The middle floor of a three-deck indoor robot carries its computer, its switches and the deck above. Coordinates (x, y) are in mm from its centre; the front is −y.

- Posts below, M4 screws: (±178, −74), (±160, 108), (±104, 162).
- Posts above, M4 screws: (±143, −60), (±132, 106), (±78, 146).
- Computer pillars, M3 studs 4 mm long: (78.65, −20.84), (−78.83, 2.02), (78.65, 134.1), (−78.83, 134.1).
- Brackets, M3 screws: (−102, −10), (−102, 62), (−130, 93), (−110, 93).
- Five toggle switches at the −x edge: 12 mm bush, body 26 × 14 mm. A 16 mm start button at the rear.
- Four cable passages with 22 mm grommets: (±118, −42), (±104, 128).
- Wheel towers stand ahead of y = −79.
- Load: 3 kg, plus 100 N from a hand leaning on the deck above.
- One a year.

All the interfaces are holes in one plane, so this is a single laser-cut plate: 6061-T6, 3 mm thick and 408 mm across. The grommets suit that thickness, and it gives six turns of M3 thread for the pillars and brackets, which then need no nuts underneath.

The front is cut off at y = −72, 7 mm behind the towers. Two ears run on to y = −97 at the sides, because the front lower posts stand at y = −74 and need metal round them.

Each upper post stands within 38 mm of a lower one. If one post took the whole 100 N, the plate would see 3.8 N m. On a strip 40 mm wide, less a 4.5 mm hole, that is about 70 MPa, a quarter of the yield strength.

The switches follow the edge on a 184 mm radius, at least 22 mm apart. Their 14 mm wide bodies clear each other, and a finger finds each lever.

The part in FreeCAD (millimetres):

```python
"""Middle deck. Carries the switches, the boards and the upper posts; it stops behind the towers."""

import math
import FreeCAD as App
import Part
from FreeCAD import Vector

SIDES = (-1, 1)
CLEAR = {2.5: 2.9, 3: 3.4, 4: 4.5, 5: 5.5, 10: 11}  # ISO 273, medium


def both(*points):
    """The points, and their mirror images across the centre line."""
    return [(side * x, y) for x, y in points for side in SIDES]


def polar(r, angle, about=(0, 0)):
    return about[0] + r * math.cos(math.radians(angle)), about[1] + r * math.sin(math.radians(angle))


DECK_T = 3
MIDDLE_D = 408
MIDDLE_FRONT = -72
MIDDLE_EAR = -97
LOWER_POSTS = both((178, -74), (160, 108), (104, 162))
UPPER_POSTS = both((143, -60), (132, 106), (78, 146))
BRACKET_AT = (-117, 26)
BRACKET_SCREW = 15
BRACKET_SCREWS = (-36, 36)
RACK_AT = (-120, 78)
RACK_SCREWS = (-10, 10)
COMPUTER_AT = (0, 54)
COMPUTER_W = 170
COMPUTER_HOLES = [(COMPUTER_W / 2 - x, y - COMPUTER_W / 2) for x, y in ((6.35, 10.16), (163.83, 33.02), (6.35, 165.1), (163.83, 165.1))]  # Mini-ITX
TOGGLE_R, TOGGLE_ANGLES, TOGGLE_BUSH = 184, (154, 163, 172, 187, 194), 12
START_AT = (0, 178)
STOP_BUSH = 16
GROMMETS, GROMMET_HOLE = both((118, -42), (104, 128)), 22


def moved(points, by):
    return [(x + by[0], y + by[1]) for x, y in points]


def circles(d, points):
    """Cylinders that cut round holes through the deck."""
    return [Part.makeCylinder(d / 2, DECK_T + 2, Vector(x, y, -DECK_T - 1)) for x, y in points]


BRACKET_FEET = moved([(BRACKET_SCREW, y) for y in BRACKET_SCREWS], BRACKET_AT) + moved([(x, BRACKET_SCREW) for x in RACK_SCREWS], RACK_AT)

# The front edge from ear to ear, closed by the rim
ear_x = math.sqrt((MIDDLE_D / 2) ** 2 - MIDDLE_EAR ** 2)
right = [(148, MIDDLE_FRONT), (165, MIDDLE_EAR), (ear_x, MIDDLE_EAR)]
front = [Vector(x, y, -DECK_T) for x, y in [(-x, y) for x, y in right[::-1]] + right]
rim = Part.Arc(front[-1], Vector(0, MIDDLE_D / 2, -DECK_T), front[0])
plan = Part.Wire(Part.makePolygon(front).Edges + [rim.toShape()])
deck = Part.Face(plan).extrude(Vector(0, 0, DECK_T))

# Upright edges at the front
corners = [e for e in deck.Edges
           if abs(e.CenterOfMass.z + DECK_T / 2) < 0.01 and e.CenterOfMass.y < MIDDLE_FRONT + 1]
deck = deck.makeFillet(6, corners)

holes = circles(CLEAR[4], LOWER_POSTS + UPPER_POSTS)
holes += circles(TOGGLE_BUSH + 0.3, [polar(TOGGLE_R, angle) for angle in TOGGLE_ANGLES])
holes += circles(STOP_BUSH + 0.3, [START_AT])
holes += circles(GROMMET_HOLE, GROMMETS)
holes += circles(3, BRACKET_FEET + moved(COMPUTER_HOLES, COMPUTER_AT))  # M3

result = deck.cut(holes)
Part.show(result)
```
